A driverless floor-cleaning machine has two frame rails, each 40 mm wide and 60 mm high, with 560 mm between their inner faces. This part joins their front ends, flush with them above and below, and lies on an 8 mm plate that carries the front guard. Measured from its middle, the guard's two posts hang from that plate at 160 mm to each side, and the bumper's two brackets are held by M5 screws from above at 68 mm to each side. A collision pushes rearward with 1,000 N, 185 mm below the part's underside. The floor is often wet. Sixty are needed a year.

The push acts 215 mm below the part's centre line, so it twists more than it bends: 215 Nm, half toward each rail. That calls for a closed section. In a 40 × 60 × 3 mm tube, 107 Nm gives 107,000 / (2 × 37 × 57 × 3) = 8.5 MPa of shear. An open channel with the same wall would see about 250 MPa and yield, unless the plate below saved it.

The tube matches the rails' section, so it is sawn square to 560 mm from S235 stock and welded between them with no fitting. The 3 mm wall is thin for an M5 thread, so the top wall gets two 7 mm holes for blind rivet nuts, 68 mm either side of the middle. Until the nuts are set, the same holes vent the tube while its ends are welded shut.

The part in FreeCAD (millimetres):

```python
"""Front member. It lies along z, with one end at z = 0 and its middle at z = 280; y is up."""

import FreeCAD as App
import Part
from FreeCAD import Vector

NUT_HOLE = 7
RAIL_X = 300
RAIL_W = 40
RAIL_H = 60
RAIL_WALL = 3
NOSE_BRACKET_X = 68


def centred(width, height, r, length):
    bar = Part.makeBox(width, height, length, Vector(-width / 2, -height / 2, 0))
    corners = [e for e in bar.Edges if abs(e.CenterOfMass.z - length / 2) < 1e-6]
    return bar.makeFillet(r, corners)


def box_tube(width, height, wall, length):
    """Along z from 0."""
    outer = centred(width, height, 2 * wall, length)
    inner = centred(width - 2 * wall, height - 2 * wall, wall, length)
    return outer.cut(inner)


spots = [NOSE_BRACKET_X, -NOSE_BRACKET_X]

length = 2 * RAIL_X - RAIL_W
member = box_tube(RAIL_W, RAIL_H, RAIL_WALL, length)
for x in spots:
    member = member.cut(Part.makeCylinder(NUT_HOLE / 2, RAIL_H, Vector(0, 0, length / 2 + x), Vector(0, 1, 0)))

result = member
Part.show(result)
```
